The motor electronics of a water cannon ride on its turning body, in spray and heat. Design their housing, without its lid; 20 a year.

Datum: on the mounting pad's face, 3 right of its centre and 10 below it; x right, y up, z away from the pad.

- Pad: two M6 threads at x −18 and 14, y 7.
- Motors lie below y −51 and above y 47. Leads also pass over the top and need 5.
- Board: 64 wide in y, from z 10 to 118, its back at x 26. It hangs on 10 mm spacers toward +x, with M3 screws at y ±14, z 14 and 92. Its components face −x.
- Cable plate: on the −x side, 68 × 44, centred at z 69, with M4 screws at z 41 and 97.
- Lid: closes at z 104 on a foam gasket 1.5 thick, to be squeezed to 1, with four M4 screws.
- A breather, M12 × 1, must face down.

At 20 a year a mould would not pay, and a bent box would have seams to seal. The housing is milled from one block of 6061-T6 and painted.

Outside it is 80 × 76 × 104. The top at y 38 leaves 9 to the upper motor for the leads. The pocket is 68 × 68, set 2 toward +x. That leaves 8 of wall for the cable plate's M4 threads and 4 elsewhere. The floor is 8.

The pocket is 96 deep, so its corners have a radius of 16: a stout cutter reaches the bottom. The same corners leave metal for the lid's M4 threads at x ±35, y ±33.

A rebate 2.5 wide and 1 deep round the mouth sets the gasket's squeeze metal to metal. A 42 × 34 window lets the cables in. Four 3.4 holes in the +x wall take the board's screws, and the breather's thread is in the underside. Water could follow the screws through the floor and walls, so the M6 and M3 ones get sealing washers, and the cable plate's M4 ones thread locker.

The part in FreeCAD (millimetres):

```python
"""Control box."""

import FreeCAD as App
import Part
from FreeCAD import Vector

SIDES = (1, -1)  # along z: away from the pad, toward it
PITCH = {3: 0.5, 4: 0.7, 5: 0.8, 6: 1, 8: 1.25, 10: 1.5, 12: 1.75, 16: 2}
CLEAR = {3: 3.4, 4: 4.5, 5: 5.5, 6: 6.6, 8: 9, 10: 11, 12: 13.5}
CORE = {3: 2.5, 4: 3.3, 5: 4.2, 6: 5, 8: 6.8, 10: 8.5, 12: 10.2, 16: 14}
box_bosses = [(-70, 119), (-38, 119)]
box_size = (80, 76, 104)
box_at = (-52, 112)
box_pocket = (68, 68, 16, [(2, 0)])
box_floor = 8
box_rebate = (2.5, 1)
box_screws = [(x, y) for x in (-35, 35) for y in (-33, 33)]
monitor_board_x = 26
monitor_board_z = 64
entry_z = 69
entry_pitch = 56
monitor_board_holes = [(x, y) for x in (-14, 14) for y in (50, -28)]
vent_d = 12
vent_z = 60


def plane(origin, x_dir=Vector(1, 0, 0), z_dir=Vector(0, 0, 1)):
    return App.Placement(origin, App.Rotation(x_dir, z_dir.cross(x_dir), z_dir, "ZXY"))


def drilled(face, d, depth, at=((0, 0),)):
    """Holes that go into the plane's face."""
    return [
        Part.makeCylinder(d / 2, depth, Vector(x, y, -depth)).transformed(face.toMatrix())
        for x, y in at
    ]


def tapped(face, m, depth, at=((0, 0),)):
    """Blind threads, drilled three pitches deeper."""
    return drilled(face, m, depth, at) + drilled(face, CORE[m], depth + 3 * PITCH[m], at)


def rounded(w, h, r, z0, z1, at=(0, 0)):
    block = Part.makeBox(w, h, z1 - z0, Vector(at[0] - w / 2, at[1] - h / 2, z0))
    corners = [e for e in block.Edges if e.BoundBox.ZLength > (z1 - z0) / 2]
    return block.makeFillet(r, corners)


def box_inside(z0, z1, grown=0):
    w, h, r, at = box_pocket
    return rounded(w + 2 * grown, h + 2 * grown, r + grown, z0, z1, at[0])


def entry_plane():
    return plane(Vector(-box_size[0] / 2, 0, entry_z), Vector(0, 0, 1), Vector(-1, 0, 0))


def entry_holes():
    return [(k * entry_pitch / 2, 0) for k in SIDES]


def entry_window():
    return rounded(entry_pitch - 14, 34, 5, -12, 0).transformed(entry_plane().toMatrix())


def board_plane():
    """The underside of the monitor's board, whose parts face the cable entry."""
    return plane(Vector(monitor_board_x, 0, monitor_board_z), Vector(0, 1, 0), Vector(-1, 0, 0))


def vent_plane():
    """In the box's underside, out of the spray."""
    return plane(Vector(0, -box_size[1] / 2, vent_z), Vector(1, 0, 0), Vector(0, -1, 0))


w, h, length = box_size
part = rounded(w, h, 5, 0, length)
cuts = [
    box_inside(box_floor, box_floor + length),
    box_inside(length - box_rebate[1], length, box_rebate[0]),  # sets the gasket's squeeze
]
cuts += drilled(
    plane(Vector(0, 0, box_floor)),
    CLEAR[6],
    box_floor,
    [(x - box_at[0], z - box_at[1]) for x, z in box_bosses],
)
cuts += tapped(plane(Vector(0, 0, length)), 4, 11, box_screws)
cuts.append(entry_window())
cuts += drilled(entry_plane(), 4, 12, entry_holes())
cuts += drilled(board_plane(), CLEAR[3], w / 2, monitor_board_holes)
cuts += drilled(vent_plane(), vent_d, 6)
for tool in cuts:
    part = part.cut(tool)

result = part.removeSplitter()
Part.show(result)
```
